On a robot's shoulder drive, a 15 mm wide S5M toothed belt must be driven at 40 teeth, up to 6,120 rpm and 4.2 N m. The motor shaft is 19 mm in diameter. Measured from its free end, the belt's middle lies at 8.25 mm and a 22 mm shoulder at 32 mm, flush with the motor's pilot. The shaft carries a round-ended key, 6 mm wide and 20 mm long, starting 1 mm from the end and standing 2.5 mm proud. An M5 screw with a 24 mm washer closes the free end. Two guide flanges, 70 mm outside, 1.5 mm thick and bored 51.9 mm, are pressed on beside the teeth. Production is 500 a year, in dry indoor air.

I turn the pulley from 6061, hob the teeth and broach the keyway. Aluminium keeps the fast rotor light, and the key presses on it with only 442 N / (2.5 × 14 mm) = 13 MPa.

The toothed rim is 16.5 mm wide, which gives the belt 0.75 mm on each side. The seats for the flanges are 52 mm in diameter, a 0.1 mm press fit. They lie well under the 59.2 mm tooth root, so the hob runs out without touching them.

A 32 mm hub reaches up the shaft and leaves at least 3.3 mm over the keyway. It ends in a narrow land, 21.6 mm in outside diameter, 1.3 mm wide and 0.8 mm high, which bears on the shaft's shoulder and keeps the hub off the motor's face. The other end stands 1.5 mm past the shaft, so the washer clamps the pulley and not the shaft.

CAD program (build123d, mm):

```python
"""J1 motor pulley."""

import math
from dataclasses import dataclass
from types import SimpleNamespace as Sizes
from build123d import *

def chamfered(corners):
    """Corners (r, z) or (r, z, chamfer) as a plain list of points."""
    points = []
    for before, corner, after in zip([corners[-1], *corners], corners, [*corners[1:], corners[0]]):
        if len(corner) == 2:
            points.append(corner)
            continue
        for other in (before, after):
            share = corner[2] / math.dist(other[:2], corner[:2])
            points.append(tuple(c + (o - c) * share for c, o in zip(corner[:2], other)))
    return points


def half_section(corners):
    """The sketch that a round piece is revolved from."""
    with BuildSketch(Plane.XZ) as section:
        with BuildLine():
            Polyline(*chamfered(corners), close=True)
        make_face()
    return section.sketch


FACE_80 = Sizes(frame=80, pilot=70, circle=90, screw=5, shaft=19, shaft_length=35, key=6, flange=8, plate=(84, 114), slots=(56, 98))
MOTOR_PILOT_H = 3


@dataclass
class Teeth:
    """A pulley's rim for an S3M or S5M belt. The groove is that of JIS B 1857: two flank arcs about points of the pitch line, and round lips."""
    pitch: float
    count: int

    def __post_init__(self):
        under_cord, self.groove, depth, self.flank, self.lip = {3: (0.38, 1.95, 1.11, 1.98, 0.28), 5: (0.48, 3.25, 1.77, 3.31, 0.55)}[self.pitch]
        self.pitch_d = self.pitch * self.count / math.pi
        self.d = round(self.pitch_d - 2 * under_cord, 2)
        self.root = self.d - 2 * depth


def belt(pitch, driver, driven, length, width):
    """A stock belt on its two pulleys; its length sets their distance."""
    small, large = Teeth(pitch, driver), Teeth(pitch, driven)
    half = (length - pitch * (driver + driven) / 2) / 4
    distance = round(half + math.sqrt(half ** 2 - (large.pitch_d - small.pitch_d) ** 2 / 8), 1)
    return Sizes(driver=small, driven=large, distance=distance, width=width, back={3: 1, 5: 1.7}[pitch],
                 name=f"toothed belt {length}-S{pitch}M-{width}, rubber with glass cord")


J1_BELT = belt(5, 40, 40, 375, 15)
RIM_T = 1.5  # the pulleys' pressed-on flanges
HUB_LAND = Sizes(width=1.3, height=0.8)  # bears on the shaft's shoulder, and keeps the hub off the motor's face
J1_PULLEY = Sizes(face=FACE_80, teeth=J1_BELT.driver, width=16.5, seat=52, press=0.1, rim=70, hub=32, drop=0)


def seated_rim(p, teeth, foot, z):
    """Teeth from z upward, between the seats of two flanges."""
    return [(p.seat / 2, foot, 0.3), (p.seat / 2, z), (teeth.d / 2, z), (teeth.d / 2, z + p.width), (p.seat / 2, z + p.width), (p.seat / 2, z + p.width + RIM_T, 0.3)]


def motor_pulley_section(p):
    top, bore = p.face.shaft_length + p.drop - MOTOR_PILOT_H, p.face.shaft / 2
    land, hub_end = bore + HUB_LAND.width, top - HUB_LAND.height
    rim = seated_rim(p, p.teeth, -RIM_T, 0) if p.seat else [(p.teeth.d / 2, -RIM_T, 1), (p.teeth.d / 2, p.width + RIM_T)]
    return [(bore, -RIM_T, 0.3), *rim, (p.hub / 2, p.width + RIM_T), (p.hub / 2, hub_end, 0.3), (land, hub_end), (land, top), (bore, top, 0.3)]


def keyway(shaft, key):
    """DIN 6885: its width, and its floor from the axis."""
    return key, shaft / 2 + {4: 1.8, 5: 2.3, 6: 2.8}[key]


def grooves(teeth):
    """The sketch of all that the hob takes from a pulley's rim."""
    with BuildSketch() as groove:
        for side, mode in ((-1, Mode.ADD), (1, Mode.INTERSECT)):
            with Locations((teeth.pitch_d / 2, side * teeth.groove / 2)):
                Circle(teeth.flank, mode=mode)
        Circle(teeth.root / 2, mode=Mode.SUBTRACT)
    with BuildSketch() as rim:
        Circle(teeth.d / 2)
        with PolarLocations(0, teeth.count):
            add(groove.sketch, mode=Mode.SUBTRACT)
        fillet([v for v in rim.vertices() if math.hypot(v.X, v.Y) > teeth.d / 2 - 0.01], teeth.lip)
    with BuildSketch() as cut:
        Circle(teeth.d / 2 + 1)
        add(rim.sketch, mode=Mode.SUBTRACT)
    return cut.sketch


def cut_keyway(shaft, key):
    width, floor = keyway(shaft, key)
    Box(floor, width, 100, align=(Align.MIN, Align.CENTER, Align.CENTER), mode=Mode.SUBTRACT)


p = J1_PULLEY

with BuildPart() as pulley:
    revolve(half_section(motor_pulley_section(p)), Axis.Z)
    extrude(grooves(p.teeth), p.width + RIM_T, both=True, mode=Mode.SUBTRACT)
    cut_keyway(p.face.shaft, p.face.key)

result = pulley.part
```
